Two posts of a robot arm's pedestal need a common foot that screws to the deck of the machine. The posts are 40 mm square steel tube. From the foot's middle they stand at 200 mm either way along its length.

M6 screws go down through the deck into a steel frame, at 155 and 245 mm either way, on the posts' centre line. An opening for cables begins 40 mm to one side of that line. On the other side a sheet shroud stands 58 mm away, and it closes both ends at 341 mm.

The arm rocks the pedestal: each post may pull up or push down with 700 N. Make 120 a year, two per machine, for dry indoor use.

Each post pulls midway between two screws 90 mm apart, so the foot works as a short beam at each end. I make it a flat bar of 8 mm S235, laser-cut, welded under the posts and coated with the pedestal.

At 700 N the bending moment is 700 × 90 / 4 = 15.8 N m. A 60 × 8 mm section has a modulus of 640 mm³, so the stress is 25 MPa. Stiffness matters more than strength here, since the arm stands on this joint.

The width of 60 mm leaves 10 mm for a weld on each side of the tube and keeps 10 mm from the cable opening. The length of 530 mm puts 20 mm beyond the outer screws. One bar under both posts also holds their spacing once they are welded. Nothing on the bar marks their places, so a welding jig that pins into the screw holes must set them.

The four holes are 6.6 mm. They lie 25 mm from the posts' faces, so a 10 mm screw head clears the weld.

CAD program (CadQuery, mm):

```python
"""Pedestal foot."""

import cadquery as cq

CLEAR = {2: 2.4, 2.5: 2.9, 3: 3.4, 4: 4.5, 5: 5.5, 6: 6.6, 8: 9, 10: 11}  # ISO 273 medium
PEDESTAL_FOOT_T = 8
PEDESTAL_BOLTS = [(x, y) for x in (-120, 120) for y in (-245, -155, 155, 245)]

result = (
    cq.Workplane("XY")
    .rect(60, 530)
    .extrude(PEDESTAL_FOOT_T)
    .edges("|Z")
    .fillet(10)
    .faces(">Z")
    .workplane(origin=(0, 0, PEDESTAL_FOOT_T))
    .pushPoints([(0, y) for x, y in PEDESTAL_BOLTS if x > 0])
    .hole(CLEAR[6])
)
```
